Each side of a toy robot's head has an ear that a child unscrews by hand, without a tool.
- It seats on a flat of the head round a 16.7 mm hole.
- The nut behind has one turn of thread, 8.8 mm below the seat: 16 mm, 4 mm pitch, right hand, 30° flanks, 1.5 mm deep.
- Nothing may reach deeper than 18 mm below the seat, where the eye's sleeve begins.
- A small hand turns it with up to 1 N m.
- It comes off in play, so it may not fit in a cylinder 31.7 mm across and 57 mm deep at its deeper side.
- It should look like an ear and survive teeth and drops.
- Two to a toy, 200,000 a year.

With no tool allowed, the ear has to be its own handle, so I make it a wing screw. Three round lobes span 51 mm. The outer two are 33 mm apart at their middles, so 1 N m takes 1000 / 33 = 30 N at each.

The lobes stand up to 19.5 mm high and the shank is 17.5 mm long. That makes 37 mm in one direction and 51 mm in the other, and neither goes into a 31.7 mm cylinder.

It is one PP moulding, split in the plane of shank and wings. The wings are 12 mm thick for a child's fingers, but pockets from both sides leave only a 2 mm web and 1.3 mm rims. The shank is cored from its tip, and two flats keep the mould's seam off the thread. A 20 mm flange seats on the head.

CAD program (CadQuery, mm):

```python
"""Ear. A wing screw: three lobes, each cored from both sides to a web."""

import math
import cadquery as cq

DRAFT, BORE_DRAFT = 1, 0.6
FACE_CONE = 2  # draft of round faces that stand square to a mould's parting
TIGHT = 0.03  # what a tight screw is drawn into its mate
THREAD_D, PITCH, THREAD_DEPTH, FLANK, GROOVE_FLOOR = 16, 4, 1.5, 30, 1.3
THREAD_PLAY, END_PLAY = 0.7, 0.5  # on the diameter and along the axis
HOLE_D = THREAD_D + THREAD_PLAY
THREAD_FLAT = 7.6  # flats keep the mould's seam off the working thread
CORE_D = 9.8  # screws are cored from the tip
EAR_NUT_L = 12
HEAD_A = 64
EAR_NUT_Y = 61.2
EAR_T, EAR_BASE, EAR_RIM, EAR_WEB, EAR_FLANGE_D = 12, 1.5, 1.3, 2, 20
EAR_LOBES = ((-16.5, 9, 19.5), (0, 8.6, 15), (16.5, 9, 19.5))  # centre, radius, height
EAR_L = 17.5
LEFT_EAR = 14


def tan(degrees):
    return math.tan(math.radians(degrees))


def turned(*profile):
    """A solid about Z through points (r, z), closed along the axis."""
    points = [(0, profile[0][1]), *profile, (0, profile[-1][1])]
    return cq.Workplane("YZ").polyline(points).close().revolve(360, (0, 0), (0, 1))


def tapered(d, z0, z1, draft=DRAFT):
    """A round boss or pin, d across at z0, that narrows toward z1."""
    return turned((d / 2, z0), (d / 2 - abs(z1 - z0) * tan(draft), z1))


def groove_width(r):
    return GROOVE_FLOOR + 2 * (r - THREAD_D / 2 + THREAD_DEPTH) * tan(FLANK)


def helix_turn(inner, outer, thinner, degrees):
    """The thread's groove between two radii, made thinner; its middle passes +X at z = 0."""
    a, b = (groove_width(inner) - thinner) / 2, (groove_width(outer) - thinner) / 2
    return (
        cq.Workplane("XZ")
        .polyline([(inner, -a), (outer, -b), (outer, b), (inner, a)])
        .close()
        .sweep(cq.Wire.makeHelix(PITCH, PITCH * degrees / 360, inner), isFrenet=True)
        .rotate((0, 0, 0), (0, 0, 1), -degrees / 2)
        .translate((0, 0, -PITCH * degrees / 720))
    )


def seated(height):
    """The angle at which a screw draws tight, its head this high above the middle of the inside thread."""
    return (height - END_PLAY / 2 + TIGHT) * 360 / PITCH % 360


def threaded_shank(start, end, phase=0.0):
    """Thread from start to end under the head, with a chamfered tip and two flats; phase turns the helix."""
    r, root = THREAD_D / 2, THREAD_D / 2 - THREAD_DEPTH
    groove, shift = helix_turn(root, r + 0.3, 0, 360).val(), -PITCH * (phase % 360) / 360
    grooves = [
        groove.moved(cq.Location(cq.Vector(0, 0, shift - k * PITCH)))
        for k in range(int(start // PITCH) - 1, int(end // PITCH) + 2)
    ]
    blank = turned((r, -start), (r, 2 - end), (root - 0.3, -end))
    flats = cq.Workplane("XY").box(2 * THREAD_D, 2 * THREAD_FLAT, 3 * end)
    return cq.Workplane(obj=blank.val().cut(*grooves)).intersect(flats)


def screw_core(end):
    return tapered(CORE_D, -end - 1, -0.2, BORE_DRAFT)


def flange(d, thick, hole):
    """A disc that bears at z = 0 round a hole; its faces are slightly coned, so that it draws sideways."""
    r, slope = d / 2, tan(FACE_CONE)
    bottom = (0, -hole / 2 * slope)
    section = (
        cq.Sketch()
        .polygon([bottom, (r, (r - hole / 2) * slope), (r, thick), (0, thick + r * slope), bottom])
        .vertices(">X")
        .fillet(0.5)
        .reset()
    )
    return cq.Workplane("YZ").placeSketch(section).revolve(360, (0, 0), (0, 1))


def run_out(z):
    """The cone by which a thread's groove runs out under a head or collar at z."""
    return turned((THREAD_D / 2 + 0.15, z + 0.5), (THREAD_D / 2 + 0.15, z - 0.6), (THREAD_D / 2 - THREAD_DEPTH - 0.3, z - 1.6))


def lobe(centre, radius, height, inset, start, amount):
    """A lobe's outline, drawn in by inset and extruded with draft from x = start."""
    left, right, foot = centre - radius + inset, centre + radius - inset, EAR_BASE + inset
    return (
        cq.Workplane("YZ", origin=(start, 0, 0))
        .moveTo(left, foot)
        .lineTo(right, foot)
        .lineTo(right, height - radius)
        .threePointArc((centre, height - inset), (left, height - radius))
        .close()
        .extrude(amount, taper=DRAFT)
    )


wings = lobe(*EAR_LOBES[0], 0, 0, EAR_T / 2)
for sizes in EAR_LOBES[1:]:
    wings = wings.union(lobe(*sizes, 0, 0, EAR_T / 2))
for sizes in EAR_LOBES:
    wings = wings.cut(lobe(*sizes, EAR_RIM, EAR_T / 2, (EAR_WEB - EAR_T) / 2))
wings = wings.mirror("YZ", union=True)

result = (
    threaded_shank(0.3, EAR_L, seated(HEAD_A - EAR_NUT_Y + EAR_NUT_L / 2) - LEFT_EAR)
    .union(run_out(0))
    .union(flange(EAR_FLANGE_D, EAR_BASE + 0.4, HOLE_D))
    .union(wings)
    .cut(screw_core(EAR_L))
)
```
